- Closes the top of a robot's chest, carries the neck's servo and takes the hoist when the robot is unpacked.
- Datum: the middle of the chest, on top of the two walls that it lies on. Each wall is 8 mm thick, centred 52 mm ahead of or behind the datum, with M4 threads 85 mm to either side.
- Neck servo: hangs underneath, its axis 10 mm ahead. Its 34 mm output stands 7 mm above its mounting face, round which are six M3 threads on a 48 mm circle.
- Two M8 lifting posts 114 mm to either side, up to 850 N each, straight up.
- M3 cover screws: neck covers at 16 ahead and 20 behind, 73 out; chest shells at 47 ahead and behind, 100 out.
- The neck's and head's cables come up behind the servo.
- 100 a year.

Lifting governs this plate, since the servo only turns a 2 kg head. It is 7075, laser-cut to 112 × 256 mm, then drilled, counterbored and tapped, and anodised.

The thickness is 6 mm. That lets the servo's output stand 1 mm proud, so what turns on it clears the plate, and it still holds the M3 heads in counterbores 3.2 mm deep.

An eye pulls midway between the walls: 850 N × 104 mm / 4 = 22 N m. If only a strip 28 mm wide carried that, less its 8 mm hole, it would see 184 MPa, well under what 7075 bears. The real plate spreads it wider. The eyes stand 29 mm outside the wall screws, so the plate levers on the walls and each screw takes more than its even share of 425 N.

The output turns in a 36 mm hole with 1 mm all round. An 18 mm hole behind it passes the cables.

The part in CadQuery (millimetres):

```python
"""Roof."""

import cadquery as cq

NECK_X = 10
CLEAR = {2: 2.4, 2.5: 2.9, 3: 3.4, 4: 4.5, 5: 5.5, 6: 6.6, 8: 9, 10: 11}  # ISO 273
SINK = {2: 4.2, 2.5: 4.9, 3: 6.4, 4: 7.6, 5: 9.2, 6: 10.8, 8: 14, 10: 17}
NECK_SERVO = dict(flange=34, pcd=48, mount=3)
BULKHEAD = dict(x=48, t=8, top_screws=(-85, 85))
ROOF = dict(y=128, t=6, eye=114, covers=(47, 100), neck=(16, -20, 73))


def neck_screws(way):
    return [(ROOF["neck"][way < 0], s * ROOF["neck"][2]) for s in (1, -1)]


BULKHEAD_X = BULKHEAD["x"] + BULKHEAD["t"] / 2
ROOF_SCREWS = [(s * BULKHEAD_X, y) for s in (1, -1) for y in BULKHEAD["top_screws"]]
COVER_SCREWS = [(a * ROOF["covers"][0], b * ROOF["covers"][1]) for a in (1, -1) for b in (1, -1)]

x = BULKHEAD["x"] + BULKHEAD["t"]
m = NECK_SERVO["mount"]

roof = (
    cq.Workplane("XY")
    .box(2 * x, 2 * ROOF["y"], ROOF["t"], centered=(True, True, False))
    .edges("|Z")
    .fillet(14)
)

# The bore and screw holes that the neck actuator is bolted behind
roof = (
    roof.faces(">Z")
    .workplane(origin=(NECK_X, 0, 0))
    .hole(NECK_SERVO["flange"] + 2)
    .polarArray(NECK_SERVO["pcd"] / 2, 0, 360, 6)
    .cboreHole(CLEAR[m], SINK[m], m + 0.2)
)

roof = (
    roof.faces(">Z")
    .workplane(origin=(0, 0, 0))
    .pushPoints([(-28, 0)])
    .hole(18)
    .pushPoints(ROOF_SCREWS)
    .hole(CLEAR[4])
    .pushPoints(COVER_SCREWS + neck_screws(1) + neck_screws(-1))
    .hole(3)
    .pushPoints([(0, s * ROOF["eye"]) for s in (1, -1)])
    .hole(8)
)

result = roof
```
